A 60 kg drone is carried by hand to its take-off spot. Each rear leg needs a grip beside it, and 100 are needed a year.

- Datum: the middle of the deck's 3 mm edge. The grip lies in a plane that leans 27° from vertical and holds the leg's axis.
- Upper joint: at the datum, leaving the edge squarely and level.
- Lower joint: the flat top of an aluminium block, 97 mm outboard and 98 mm down within that plane. The face is square to the leg and 20 mm wide.
- The leg is an 18 mm tube. It slopes outward by 17° in that plane, and its axis is 46 mm inboard of the lower joint.
- Load: a quarter of the aircraft, doubled for a jerk: 300 N upward.
- A gloved hand must fit between grip and leg.
- Deck, block and leg are weldable aluminium. Outdoor use, in rain.

One bent tube joins both points, so I use 6061-T6, which welds to the deck and the block. A single 40 mm bend turns it from level to parallel with the leg. That leaves about 67 mm of straight grip plus the bend for the hand.

The tube is 10 mm across with a 2 mm wall. With the lower joint 46 mm from the leg's axis, as the brief has it, only 46 − 9 − 5 = 32 mm would be left between tube and leg. That is too tight: a gloved hand needs about 50 mm. So I ask the block's designer for a block 18 mm longer, and the tube is drawn to suit: its lower joint is 64 mm from the leg's axis, 114 mm outboard of the datum and 92 mm down. That leaves 64 − 9 − 5 = 50 mm for gloved fingers.

The plane's lean puts 300 × sin 27° = 136 N across the tube: as a simple beam 174 mm long, 136 × 174 / 4 = 5.9 N m. In the plane, 267 N over 114 mm gives 7.6 N m. Together that is 9.6 N m, or 113 MPa. The welded ends relieve the middle, but welding softens the metal there, so a pull test is due.

The upper end is plugged. The deck's 3 mm edge crosses the 6 mm bore; left open, the tube would meet it with only about 12 of the wall's 50 mm², and rain could run in and stand on the block. So a 6 mm aluminium plug, 10 mm long, is driven in flush, and the weld is run across the full width above and below the edge, which now meets about 30 mm² of solid metal. I also ask the block's designer for a 3 mm hole right through under the bore, which vents the tube during welding and drains it afterwards.

The part is flat in its own plane. Turned over, the same piece serves the other side.

The model, in build123d:

```python
"""Handle, drawn flat in the leg's leaning plane. x runs outboard from the aircraft's middle, y up the plane from the axis of the bar between the rear legs; the deck edge's middle is at x = 229, y = 11.8."""

import math
from build123d import *

SKID_Y = 348
SLEEVE_D = 24
SKID_Z = SLEEVE_D / 2
HOOP_D = 18
HOOP_Z = 288
HOOP_SHOULDER = 251
FOOT_X = 360
POST_XY = 218
DECK_T = 3
DECK_HALF = 229
DECK_Z = HOOP_Z + HOOP_D / 2
RAIL_D, RAIL_WALL, RAIL_BEND = 10, 2, 40
HANDLE_OFF, HANDLE_DOWN, HANDLE_BLOCK = 64, 112, (20, 15, 74)  # block: across, along the leg, reach
HANDLE_PLUG = 10  # length of the plug that closes the bore at the deck's edge
HOOP_SLANT = math.hypot(FOOT_X - POST_XY, HOOP_Z - SKID_Z)
HOOP_LEAN = math.atan2(FOOT_X - POST_XY, HOOP_Z - SKID_Z)
HOOP_PATH = [(-SKID_Y, -HOOP_SLANT, 0), (-HOOP_SHOULDER, 0, 0), (HOOP_SHOULDER, 0, 0), (SKID_Y, -HOOP_SLANT, 0)]
LEG_WAY = (Vector(HOOP_PATH[3]) - Vector(HOOP_PATH[2])).normalized()
LEG_OUT = Vector(-LEG_WAY.Y, LEG_WAY.X, 0)
HANDLE_SEAT = Vector(HOOP_PATH[2]) + LEG_WAY * HANDLE_DOWN
HANDLE_END = HANDLE_SEAT + LEG_OUT * HANDLE_OFF - LEG_WAY * (HANDLE_BLOCK[1] / 2)
HANDLE_TOP = (DECK_Z + DECK_T / 2 - HOOP_Z) / math.cos(HOOP_LEAN)
HANDLE_PATH = [(DECK_HALF, HANDLE_TOP, 0), tuple(HANDLE_END + LEG_WAY * ((HANDLE_TOP - HANDLE_END.Y) / LEG_WAY.Y)), tuple(HANDLE_END)]


def bent_tube(points, radius, d, wall):
    with BuildLine() as path:
        FilletPolyline(*points, radius=radius)
    with BuildSketch(Plane(points[0], z_dir=Vector(points[1]) - Vector(points[0]))) as ring:
        Circle(d / 2)
        Circle(d / 2 - wall, mode=Mode.SUBTRACT)
    sweep(ring.sketch, path=path.wire())


with BuildPart() as handle:
    bent_tube(HANDLE_PATH, RAIL_BEND, RAIL_D, RAIL_WALL)
    with Locations(Plane(HANDLE_PATH[0], z_dir=(1, 0, 0))):  # the plug, drawn into the wall so that both are one solid
        Cylinder((RAIL_D - RAIL_WALL) / 2, HANDLE_PLUG, align=(Align.CENTER, Align.CENTER, Align.MIN))

result = handle.part
```
